- Plate that squares a benchtop UV unit's frame, parts lamps from wafer chamber and carries the shutter beneath; 40 a year.
- Datum: case centre at the plate's top; x forward, y sideways, mm.
- Hangs under rails whose inner faces are x 330 and y ±267; posts fill the corners beyond.
- On top: a lift-off stage, 375 x 384 round x 90, placed by 5 mm dowels at (90, ±183) and a 3 mm pin at (295, -73); pillars at x -80 and 288, y ±220; hinge blocks at (-117, ±244); a cross bar at x -149 to -129.
- Below: shades facing the light at x -88 and 250, curtain guides at y ±170, shutter rods at y ±205 and a cylinder at y -244, on M4 x 30 screws with 24 mm under the head in their supports.
- G1/8 nitrogen port at (269, 0).
- Switches: the stage's, M12 x 1, through the plate at (289, -66); the lid's, on a block on top at (307, 208) with two M3 x 25 screws, its wires through a 6 mm hole at (318, 240); the shutter's two, below at (282.5, 238) and (-92.5, 238), on M3 x 16 screws.
- M4 earth studs, screwed in from below at (-142, 115), (20, ±272) and (320, -60).
- Load: 40 N on the open lid, 390 mm from its hinge: 15.6 N m.

One plate places the stage above and the shutter below, so one piece sets where both lie. It is 6061-T6, 10 mm thick, laser cut, then drilled, tapped and reamed from both sides and anodised.

It laps 16 mm under the front and side rails and is held by eleven M4 screws. Bolted on three sides, it stops the frame from racking. The front corners are cut back to clear the posts.

The light opening, 338 x 340 mm, is flush with the shades and curtain guides, so the plate's straight edges don't jut into the light. The stage covers it all round, by 9.5 mm at the narrowest.

The thickness serves the joints. The dowels sit 7 mm deep and the 3 mm pin 8 mm. The shutter's screws get 30 - 24 = 6 mm of thread. Screws for pillars, shades and guides are countersunk, which keeps both faces flat where stage and shutter parts lie.

The model, in build123d:

```python
"""Chamber floor. The solid stands on z 0, so the brief's datum, its top, is at z 10. The places of its neighbours count z from the bench, where that top is at 215."""

from build123d import *

PRESS = 0.02
IN_X, IN_Y = 330, 267  # half the room between the rails
TOP = 254
RAIL = 39
RAIL_Z = TOP - RAIL
SLOT_AT = 34.8
SLOT_W = 2.5
WALL_T = 2
WALL_IN = SLOT_AT + (SLOT_W - WALL_T) / 2
FLOOR_T, FLOOR_LAP, FLOOR_SCREW_LAP = 10, 16, 9
FLOOR_Z = RAIL_Z - FLOOR_T
STAGE_X = 90  # axis of wafer, window and lamp field
WELL_X, WELL_Y, WELL_ROUND = (-88, 250), 170, 6  # the opening in the floor, and the bright walls under it
MEMBER_X0 = -149
MEMBER_X1 = -129
PILLAR_X = (-80, 288)
PILLAR_Y = 220
SWITCH_PIN_X = 299
SWITCH_PIN_Y = 210.5
SWITCH_PIN_L = 15
LID_SWITCH_PRESSED = 8
LID_SWITCH_Z = TOP - SWITCH_PIN_L - LID_SWITCH_PRESSED
SWITCH_BLOCK = (10, 30, 20)
PURGE_X = 269  # nitrogen port in the floor, under the stage
WIRE_BUSH = (3.6, 6)
LID_GAP = 0.8  # over the deck at the hinge, for coats and tolerances: the lid lands on its front edge
HINGE_X = -117
HINGE_Z = 251 + LID_GAP
STUB_SCREW_Y = (232, 256)
HINGE_SWITCH_M = 12
FEELER_D = 3
WORK_L = 382
CLAMP_T = 6
WORK_Z = RAIL_Z + CLAMP_T
FORK_L = 17
FORK_SLOT_Y = -73
PIN_D = 3
DOWEL_D = 5
DOWEL_Y = 183
STAGE_SWITCH_XY = (289, -66)
STAGE_SWITCH_PROUD = 3.5
STROKE, CARRIAGE_X = 330, 260
CLOTH_Z = 177
ROD_Y = 205
ROD_X = (-112, 302)
ROD_SOCKET = 10
SUPPORT_PITCH = 24
SUPPORT_SINK = 4
CYLINDER_Y = -244
SLIDER = (38, 25, 25)
CYLINDER_END = (16, 36)
STRIKER_Y = 244
LIMIT_PRESSED = 9
STRIKER_REACH = 13.5  # from its middle to the heads of two screws, each set 1 either way to press its switch 0.55 past the click
GUIDE_X = 79
GUIDE_W = 15
GUIDE_H = 30
GUIDE_PITCH = 160
SHADE_H = 25
SHADE_PITCH = 240
FRONT_SHADE_T = 10
SHADE_T = 15
CONSOLE_TOP = 414
PANEL_T = 2
EARTH_STUD_IN = 6
LID_WIRE_HOLE = (318, 240)
PITCH = {2: 0.4, 3: 0.5, 4: 0.7, 5: 0.8, 8: 1.25}
CLEAR = {2: 2.4, 3: 3.4, 4: 4.5, 5: 5.5, 8: 9}
G18 = 9.728
LIMIT_T = 10.3
LIMIT_PITCH = (22.2, 10.3)
LIMIT_PLUNGER = 6.3
DOWN = (Align.CENTER, Align.CENTER, Align.MAX)
PX, NX, PY, NY, PZ, NZ = (1, 0, 0), (-1, 0, 0), (0, 1, 0), (0, -1, 0), (0, 0, 1), (0, 0, -1)
SIDES = (1, -1)
FLIP = Rot(180, 0, 0)


def at(x, y, z, way=PZ, across=None):
    """A place whose z axis points along way."""
    return Location(Plane((x, y, z), x_dir=across or (PY if way[0] else PX), z_dir=way))


def each(places, spots):
    """The spots of one piece, on all of its copies."""
    return [place * spot for place in places for spot in spots]


def drill(screws, d, depth, frame=Location()):
    """Holes under the screws, to a depth below their heads; frame is where the piece stands."""
    with Locations(*[frame.inverse() * screw for screw in screws]):
        Cylinder(d / 2, depth, align=DOWN, mode=Mode.SUBTRACT)


def tap(screws, m, length, frame=Location()):
    """Blind threads for screws of that length, with the core hole running on."""
    drill(screws, m, length + 1.5 * PITCH[m], frame)
    drill(screws, m - PITCH[m], length + 3 * PITCH[m], frame)


def sink(screws, m, depth, frame=Location()):
    """Countersunk clearance holes for ISO 10642 heads."""
    drill(screws, CLEAR[m], depth, frame)
    with Locations(*[frame.inverse() * screw for screw in screws]):
        Cone(m / 2, 1.12 * m, 0.62 * m, align=DOWN, mode=Mode.SUBTRACT)


ENDS = [Rot(0, 0, turn) * Pos(IN_X, 0) for turn in (0, 180)]  # front, rear
FLANKS = [Rot(0, 0, turn) * Pos(IN_Y, 0) for turn in (90, 270)]  # right, left
FLOOR_AT = Pos(0, 0, FLOOR_Z)
FLOOR_SCREW_ROW = [at(FLOOR_SCREW_LAP, y, FLOOR_Z, NZ) for y in (-160, 0, 160)]
FLOOR_SCREW_FLANK = [at(FLOOR_SCREW_LAP, y, FLOOR_Z, NZ) for y in (-270, -135, 0, 135, 270)]
FLOOR_SCREWS = each(ENDS[:1], FLOOR_SCREW_ROW) + [s for s in each(FLANKS, FLOOR_SCREW_FLANK) if s.position.X > MEMBER_X0]
MEMBER_AT = Pos((MEMBER_X0 + MEMBER_X1) / 2, 0, RAIL_Z)
MEMBER_SCREWS = [MEMBER_AT * at(0, y, -FLOOR_T, NZ) for y in (-230, -80, 80, 230)]
PILLARS = [Pos(x, y * PILLAR_Y, RAIL_Z) for x in PILLAR_X for y in SIDES]
PILLAR_SCREWS = each(PILLARS, [at(0, 0, -FLOOR_T, NZ)])
LID_SWITCH_AT = at(SWITCH_PIN_X + 3.2, SWITCH_PIN_Y - 2.5, LID_SWITCH_Z, NX, NY)
SWITCH_BLOCK_AT = Pos(LID_SWITCH_AT.position.X + SWITCH_BLOCK[0] / 2, LID_SWITCH_AT.position.Y, RAIL_Z)
SWITCH_BLOCK_SCREWS = [SWITCH_BLOCK_AT * Pos(0, y * 10.5, SWITCH_BLOCK[2]) for y in SIDES]
WIRE_BUSH_AT = Pos(*LID_WIRE_HOLE, RAIL_Z)
PURGE_AT = Pos(PURGE_X, 0, RAIL_Z)
HINGE_AT = Pos(HINGE_X, 0, HINGE_Z)
HINGE_ENDS = [HINGE_AT * Rot(0, 0, turn) for turn in (0, 180)]
STUB_SCREW_PAIR = [at(0, y, FLOOR_Z - HINGE_Z, NZ) for y in STUB_SCREW_Y]
STUB_SCREWS = each(HINGE_ENDS, STUB_SCREW_PAIR)
STAGE_DOWELS = [Pos(STAGE_X, y * DOWEL_Y, RAIL_Z - 7) for y in SIDES]
KEY_PIN_AT = Pos(STAGE_X + WORK_L / 2 + FORK_L - 3, FORK_SLOT_Y, RAIL_Z - 8)
STAGE_SWITCH_AT, STAGE_FEELER_AT, STAGE_NUT_AT = (at(*STAGE_SWITCH_XY, z, NZ, PY) for z in (RAIL_Z + STAGE_SWITCH_PROUD, WORK_Z - FEELER_D / 2, FLOOR_Z))
ROD_SUPPORTS = [Pos(ROD_X[1] - ROD_SOCKET, y * ROD_Y, CLOTH_Z) for y in SIDES]
ROLLER_SUPPORTS = [Pos(ROD_X[0] + ROD_SOCKET, y * ROD_Y, CLOTH_Z) * Rot(0, 0, 180) for y in SIDES]
SUPPORT_SCREW_PAIR = [at(6, y * SUPPORT_PITCH / 2, SUPPORT_SINK, NZ) for y in SIDES]
CYLINDER_AT = Pos(CARRIAGE_X - STROKE / 2, CYLINDER_Y, CLOTH_Z)
CYLINDER_ROOM = (STROKE + SLIDER[0]) / 2
CYLINDER_HOLES = [at(x * (CYLINDER_ROOM + CYLINDER_END[0] / 2), y * SUPPORT_PITCH / 2, SUPPORT_SINK, NZ) for x in SIDES for y in SIDES]
SUPPORT_SCREWS = each(ROD_SUPPORTS + ROLLER_SUPPORTS, SUPPORT_SCREW_PAIR) + each([CYLINDER_AT], CYLINDER_HOLES)
LIMIT_SWITCHES = each([at(CARRIAGE_X, STRIKER_Y, FLOOR_Z - LIMIT_T, PZ, PY), at(CARRIAGE_X - STROKE, STRIKER_Y, FLOOR_Z, NZ, PY)], [Pos(-LIMIT_PLUNGER, -STRIKER_REACH - LIMIT_PRESSED)])  # shut, open
LIMIT_HOLE_PAIR = [Pos(s * LIMIT_PITCH[0] / 2, -s * LIMIT_PITCH[1] / 2) for s in SIDES]
LIMIT_HOLES = each(LIMIT_SWITCHES, LIMIT_HOLE_PAIR)
LIMIT_SCREWS = each(LIMIT_HOLES[:2], [FLIP]) + each(LIMIT_HOLES[2:], [Pos(0, 0, LIMIT_T)])
GUIDES = [Pos(GUIDE_X, 0, FLOOR_Z - GUIDE_H) * Rot(0, 0, turn) * Pos(0, WELL_Y) for turn in (0, 180)]
GUIDE_SCREW_ROW = [Pos(k * GUIDE_PITCH, GUIDE_W / 2, GUIDE_H + FLOOR_T) for k in (-1, 0, 1)]
SHADE_AT, FRONT_SHADE_AT = (Pos(x, 0, FLOOR_Z - SHADE_H) for x in (WELL_X[0] - SHADE_T / 2, WELL_X[1] + FRONT_SHADE_T / 2))
SHADE_SCREW_PAIR = [Pos(0, y * SHADE_PITCH / 2, SHADE_H + FLOOR_T) for y in SIDES]
SHADE_SCREWS = each([SHADE_AT, FRONT_SHADE_AT], SHADE_SCREW_PAIR) + each(GUIDES, GUIDE_SCREW_ROW)
FLOOR_EARTHS = {
    "floor": ("Chamber floor-1", at(-142, 115, FLOOR_Z, NZ), [NX]),
    "floor right": ("Chamber floor-1", at(20, 272, FLOOR_Z, NZ), [PX]),
    "floor left": ("Chamber floor-1", at(20, -272, FLOOR_Z, NZ), [PX]),
    "floor front": ("Chamber floor-1", at(320, -60, FLOOR_Z, NZ), [(1, -3, 0)]),
}
WELDED_EARTHS = {  # on a boss, behind the faces that show no screw
    "panel": ("Console panel-1", at(-325, 200, CONSOLE_TOP - PANEL_T, NZ), [PX]),
    "left wall": ("Side wall-1", at(100, -IN_Y - WALL_IN, 198, PY), [NX]),
    "front wall": ("Front wall-1", at(IN_X + WALL_IN, -130, 180, NX), [PY]),
}
FLOOR_EARTH_POINTS, EARTH_BOSSES = ([place for _, place, _ in earths.values()] for earths in (FLOOR_EARTHS, WELDED_EARTHS))

with BuildPart() as floor:
    with BuildSketch() as outline:
        half = [(MEMBER_X0, -IN_Y - FLOOR_LAP), (IN_X - 4, -IN_Y - FLOOR_LAP), (IN_X - 4, 4 - IN_Y), (IN_X + FLOOR_LAP, 4 - IN_Y)]
        Polygon(*half, *[(x, -y) for x, y in reversed(half)], align=None)
        fillet(outline.vertices(), 6)
        with Locations((sum(WELL_X) / 2, 0)):
            RectangleRounded(WELL_X[1] - WELL_X[0], 2 * WELL_Y, WELL_ROUND, mode=Mode.SUBTRACT)
    extrude(amount=FLOOR_T)
    drill(FLOOR_SCREWS + MEMBER_SCREWS + STUB_SCREWS, CLEAR[4], FLOOR_T, FLOOR_AT)
    sink(PILLAR_SCREWS, 4, FLOOR_T, FLOOR_AT)
    tap(SUPPORT_SCREWS, 4, 30, FLOOR_AT)
    sink(SHADE_SCREWS, 3, FLOOR_T, FLOOR_AT)
    tap(LIMIT_SCREWS, 3, 16, FLOOR_AT)
    tap(SWITCH_BLOCK_SCREWS, 3, 25, FLOOR_AT)
    drill([PURGE_AT], G18, FLOOR_T, FLOOR_AT)
    drill([STAGE_NUT_AT], HINGE_SWITCH_M, FLOOR_T, FLOOR_AT)
    tap(FLOOR_EARTH_POINTS, 4, EARTH_STUD_IN, FLOOR_AT)
    drill([WIRE_BUSH_AT], WIRE_BUSH[1], FLOOR_T, FLOOR_AT)
    drill(each(STAGE_DOWELS, [Pos(0, 0, 7)]), DOWEL_D - PRESS, FLOOR_T, FLOOR_AT)
    drill([KEY_PIN_AT * Pos(0, 0, 8)], PIN_D - PRESS, FLOOR_T, FLOOR_AT)

result = floor.part
```
